Coordinates: x left of the robot's centre plane, y astern, z up from the hull.

- Feeds one cleaning head with 25 l/min of water at 170 bar.
- Both ends seat in cutting-ring fittings for 20 mm tube. One is at (59, 480, 366), entered along x. The other is at (230.4, -438.6, 199), entered level at 45°, toward the bow and the centre plane.
- Three clamps hold it at x 283, z 366, at y 414, 68 and -268.
- It must pass outside a frame rail whose outer face is at x 297 and whose top is at z 342.
- Above the frame a float leaves a space up to z 385: from x 270 outward, astern of y -397, and over the full width astern of y 458.
- Nothing may reach beyond x 415.
- Sea water; 30 a year.

The fittings fix the outside at 20 mm, so the wall is my choice. With 3 mm the bore is 14 mm. At 17 MPa the hoop stress at the bore is 17 x (100 + 49) / (100 - 49) = 50 MPa, and the water runs at 2.7 m/s. I use 316 for the sea water.

The pipe is one bent tube, so there are no joints between its ends. It runs across the stern, turns 90° and follows the clamps forward. A 20° bend then takes it out to x 309, where its side clears the rail by 2 mm. There it turns down past the rail, and at z 199 it turns level toward the head. All four bends have a 30 mm centre-line radius, so one bending die makes them.

The part in FreeCAD (millimetres):

```python
"""Left pipe, left as seen from ahead. Here x runs the other way from the brief's, so the pipe lies at negative x."""

import FreeCAD as App
import Part
from FreeCAD import Vector
from math import radians, sin, sqrt, tan

TOP_STERN_Y = 480
HEAD_X, HEAD_Y = 200, -469
INLET_BLOCK = (50, 50, 34)
INLET_Z = 199
PIPE_D, PIPE_WALL, PIPE_BEND, PIPE_X, PIPE_Z, DROP_X, PIPE_YAW = 20, 3, 30, 283, 366, 309, 20
FITTING_SEAT = 18
MANIFOLD = (82, 36, 41)


def pipe_path(side):
    drop_y, end = HEAD_Y + DROP_X - HEAD_X, (INLET_BLOCK[0] / 2 + FITTING_SEAT) / sqrt(2)
    return [Vector(side * x, y, z) for x, y, z in ((MANIFOLD[0] / 2 + FITTING_SEAT, TOP_STERN_Y, PIPE_Z), (PIPE_X, TOP_STERN_Y, PIPE_Z), (PIPE_X, drop_y + (DROP_X - PIPE_X) / tan(radians(PIPE_YAW)), PIPE_Z),
                                                   (DROP_X, drop_y, PIPE_Z), (DROP_X, drop_y, INLET_Z), (HEAD_X + end, HEAD_Y + end, INLET_Z))]


def fillet_polyline(corners, radius):
    """Joins the corners with straight lines and rounds each inner corner with an arc."""
    edges = []
    start = corners[0]
    for before, corner, after in zip(corners, corners[1:], corners[2:]):
        back = (before - corner).normalize()
        ahead = (after - corner).normalize()
        half = back.getAngle(ahead) / 2
        arc_start = corner + back * (radius / tan(half))
        arc_end = corner + ahead * (radius / tan(half))
        arc_middle = corner + (back + ahead).normalize() * (radius / sin(half) - radius)
        edges.append(Part.LineSegment(start, arc_start).toShape())
        edges.append(Part.Arc(arc_start, arc_middle, arc_end).toShape())
        start = arc_end
    edges.append(Part.LineSegment(start, corners[-1]).toShape())
    return Part.Wire(edges)


corners = pipe_path(-1)
radius = PIPE_BEND
d = PIPE_D
wall = PIPE_WALL

path = fillet_polyline(corners, radius)
direction = corners[1] - corners[0]
outside = Part.Wire([Part.makeCircle(d / 2, corners[0], direction)])
inside = Part.Wire([Part.makeCircle(d / 2 - wall, corners[0], direction)])
part = path.makePipeShell([outside], True, False).cut(path.makePipeShell([inside], True, False))

result = part
Part.show(result)
```
